A short circuit tries to bow the cross shaft in a circuit breaker's racking drive. Two of these supports stop it, one on each side of the rack that loads the shaft.

- Datum: the shaft's axis. The shaft runs in bushes at its ends and carries a spacer tube of 20 mm outside diameter, which turns inside the support.
- The support stands on the cradle's steel base, 3 mm thick, whose upper face is 27 mm below the axis. The base lies on a shelf, so nothing may stand out underneath.
- Supports stand 41 and 78 mm from the rack's middle. A sliding plate passes 7 mm from each support's middle plane.
- The breaker passes 28 mm above the axis.
- Load: the rack pushes with 6.1 kN forward and 2.2 kN upward. The nearer support takes 78/119 of that, 4.0 and 1.4 kN.
- Turns by hand about once a year; dusty, 40 °C.
- 6,000 a year.

The load comes 27 mm above the base, so the support needs a long foot more than a strong material. I cut it from 10 mm S235 plate by laser, which needs no die. That thickness leaves 2 mm to the sliding plate.

The foot is 56 mm long, with an M5 screw 22 mm to each side of the axis. About its front edge the load makes 4.0 x 27 + 1.4 x 28 = 147 N m. Over the 50 mm to the rear screw that is 3 kN, which an M5 carries. The foot is 9 mm high, so a 12 mm screw fills the thread in the 3 mm base and ends flush below.

Above the foot the body is 30 mm wide. That leaves 4.75 mm of steel on each side of the bore.

The bore is 20.5 mm, 0.25 mm clear all round the tube. The end bushes therefore align the shaft, and the support needn't be bored in line with them.

The part in FreeCAD (millimetres):

```python
"""Steady. About the cross shaft. One on each side of the rack keeps the shaft from bowing when a short circuit pushes the breaker out with 11 kN."""

import FreeCAD as App
import Part
from FreeCAD import Vector

CLEAR = {3: 3.4, 4: 4.5, 5: 5.5, 6: 6.6, 8: 9, 10: 11}
BASE_T = 3
CROSS_AT = (218, 30)
STEADY_T = 10
STEADY_BORE = 20.5
STEADY_FOOT = 9
STEADY_REACH = 22


def corner_edges(shape, y, z):
    """The edges along x at y and -y, at height z."""
    places = [Vector(0, s * y, z) for s in (-1, 1)]
    return [e for e in shape.Edges if any(e.CenterOfMass.distanceToPoint(p) < 1e-4 for p in places)]


sole, end = BASE_T - CROSS_AT[1], STEADY_REACH + 6

half = [(end, sole), (end, sole + STEADY_FOOT), (15, sole + STEADY_FOOT), (15, 15)]
corners = half + [(-y, z) for y, z in reversed(half)]
points = [Vector(-STEADY_T / 2, y, z) for y, z in corners]
piece = Part.Face(Part.makePolygon(points + points[:1])).extrude(Vector(STEADY_T, 0, 0))
piece = piece.makeFillet(14, corner_edges(piece, 15, 15))
piece = piece.makeFillet(1.5, corner_edges(piece, 15, sole + STEADY_FOOT))

bore = Part.makeCylinder(STEADY_BORE / 2, 2 * STEADY_T, Vector(-STEADY_T, 0, 0), Vector(1, 0, 0))
holes = [
    Part.makeCylinder(CLEAR[5] / 2, STEADY_FOOT + 2, Vector(0, s * STEADY_REACH, sole - 1))
    for s in (-1, 1)
]

result = piece.cut([bore] + holes)
Part.show(result)
```
